A ball bearing carries the outer drive shaft at the rear of a robot's forearm. It must be kept in its seat.

- Bearing: 65 × 90 × 13 mm; its outer ring's face is flush with the floor of a recess 120 mm across, and that ring is 4 mm thick radially
- Floor of the recess: six M5 threads on a 102 mm circle
- Through the middle: a turning hub, 72 mm across
- Above: a turning wheel, 140 mm across, 10 mm over the floor
- End thrust is light, as all gears are straight; the shaft must also stay put while parts are pushed onto it
- Runs in grease
- 1,000 a year

A flat ring does this, laser-cut from 4 mm S235.

Its bore is 82 mm. That covers the outer ring's full 4 mm and leaves 5 mm of air round the 72 mm hub. The outside is 118 mm, 1 mm clear of the recess all round; the screws do the locating.

Screw heads must not reach the wheel that turns above, so they are countersunk flush. An M5 head needs 11.2 mm across and (11.2 − 5.5) / 2 = 2.9 mm of depth, which 4 mm of steel holds. The wheel then clears the ring by 6 mm.

Light thrust needs nothing harder than mild steel, and the grease keeps it from rusting.

The model, in CadQuery:

```python
"""Bearing retainer."""

import cadquery as cq

CLEARANCE = {3: 3.4, 4: 4.5, 5: 5.5, 6: 6.6, 8: 9, 10: 11, 12: 13.5, 16: 17.5, 20: 24}
SUNK_HEAD = 2.24  # ISO 10642, in diameters
RETAINER = (82, 118, 4)  # the ring that clamps the J4 tube's bearing in the forearm: bore, outside, thickness
RETAINER_BOLTS = (6, 102, 5)  # ISO 10642 screws: count, pitch circle diameter, size

bore, outside, thickness = RETAINER
count, pitch_circle, size = RETAINER_BOLTS

result = (
    cq.Workplane("XY")
    .circle(outside / 2)
    .circle(bore / 2)
    .extrude(thickness)
    .faces(">Z")
    .workplane(origin=(0, 0, thickness))
    .polarArray(pitch_circle / 2, 0, 360, count)
    .cskHole(CLEARANCE[size], SUNK_HEAD * size, 90)
)
```
